- What it does: sets the preload of a knee support's main spring. Turning it raises or lowers the spring's seat, which can't turn.
- Datum: the top of the floor it stands on; heights go up from there.
- Floor: 4 mm thick, with an 11.2 mm hole. Round the adjuster is a pocket 28.2 mm across and 10 mm high, closed above by the end of a tube with a 27 mm bore.
- Spring seat: brass, internal thread M14 × 1.5, 9 mm long. Its underside must travel from 11 to 23 mm.
- Tool: a 2.5 mm hex key, put in from the side at 5.5 mm through a window that allows a 120 degree swing.
- Two ropes run down the middle. Their 7 mm end stop must pass right through at assembly, and in a deep crouch a 7.5 mm fitting comes down to about 12 mm.
- Load: 1.14 kN downward, with melt water about. 14,000 are needed a year.

Everything here is round about one axis except the key's holes, so it is turned from 7075-T6 bar and drilled. Left bare, the aluminium would corrode against the brass seat in melt water, and the thread could bind. So it gets 10 µm of sealed anodising all over, and waterproof grease on the thread at assembly. About half of the coat stands above the old surface, which adds some 20 µm to the thread's pitch diameter; cut to 6g, the thread has 32 µm of room for it.

The flange, 27.8 mm across and 9.8 high, spreads the spring's load on the floor and is trapped under the tube's end. An 11 mm collar below centres it in the floor's hole. Above, the M14 thread runs up to 32.5 mm, so the seat still has its full 9 mm of thread at the top of its travel.

An 8.6 mm bore passes the rope fittings. The thinnest loaded section is the 11.8 mm undercut below the thread: 51 mm² under 1.14 kN is 22 MPa.

Three 3 mm holes at 120 degrees match the key's swing, so the next hole arrives as the last one leaves. Each step lifts the seat 0.5 mm. The holes are blind, with 1.7 mm left to the bore, and the key can't touch the ropes.

The model, in build123d:

```python
"""Barrel."""

import math
from build123d import *

BARREL_D, KEY_HOLE_D, KEY_HOLE_Z, KEY_HOLE_DEPTH = 27.8, 3, 5.5, 7  # the 2.5 mm hex key is the lever
BARREL_OUTSIDE = [(10.4, -4), (11, -3.7), (11, 0), (BARREL_D - 1, 0), (BARREL_D, 0.5), (BARREL_D, 9.8), (11.8, 9.8), (11.8, 12.65), (14, 13.75), (14, 32.5), (12, 33.5)]  # M14 x 1.5, cut to 6g, then anodised 0.01 thick all over; greased at assembly
BARREL_INSIDE = [(8.6, -4), (8.6, 33.5)]  # passes the ropes' nipple and stud


def tan(angle):
    return math.tan(math.radians(angle))


def path(points, radii, closed=False):
    """Lines through the points, with an arc at each corner that has a radius."""
    turns = []
    for k, (here, radius) in enumerate(zip(points, radii)):
        if radius:
            back, on = (points[k - 1] - here).normalized(), (points[(k + 1) % len(points)] - here).normalized()
            half = math.acos(back.dot(on)) / 2
            cut = radius / math.tan(half)
            turns.append((here + back * cut, here + (back + on).normalized() * (radius / math.sin(half) - radius), here + on * cut))
        else:
            turns.append((here, here, here))
    edges = []
    for before, corner in zip(turns[-1:] + turns if closed else turns, turns if closed else turns[1:]):
        if (corner[0] - before[2]).length > 1e-6:
            edges.append(Edge.make_line(before[2], corner[0]))
        if (corner[2] - corner[0]).length > 1e-6:
            edges.append(Edge.make_three_point_arc(*corner))
    return edges


def rounded(corners):
    """A face with corners (x, y) or (x, y, radius)."""
    if sum(a[0] * b[1] - a[1] * b[0] for a, b in zip(corners, corners[1:] + corners[:1])) < 0:
        corners = corners[::-1]
    return Face(Wire(path([Vector(*c[:2]) for c in corners], [(*c, 0)[2] for c in corners], closed=True)))


def half_section(outside, inside=None):
    """What is revolved about z to give a turned piece."""
    inside = inside or [(0, outside[0][1]), (0, outside[-1][1])]
    return Plane.XZ * rounded([(d / 2, *rest) for d, *rest in outside + inside[::-1]])


def drilled(d, depth, point=118):
    """The room that a drill leaves, from z = 0 down."""
    return Solid.revolve(half_section([(0, -depth - d / 2 * tan(90 - point / 2)), (d, -depth), (d, 0)]), 360, Axis.Z)


with BuildPart() as barrel:
    revolve(half_section(BARREL_OUTSIDE, BARREL_INSIDE), Axis.Z)
    for k in range(3):
        add(drilled(KEY_HOLE_D, KEY_HOLE_DEPTH).moved(Rot(0, 0, 120 * k) * Pos(BARREL_D / 2, 0, KEY_HOLE_Z) * Rot(0, 90, 0)), mode=Mode.SUBTRACT)

result = barrel.part
```
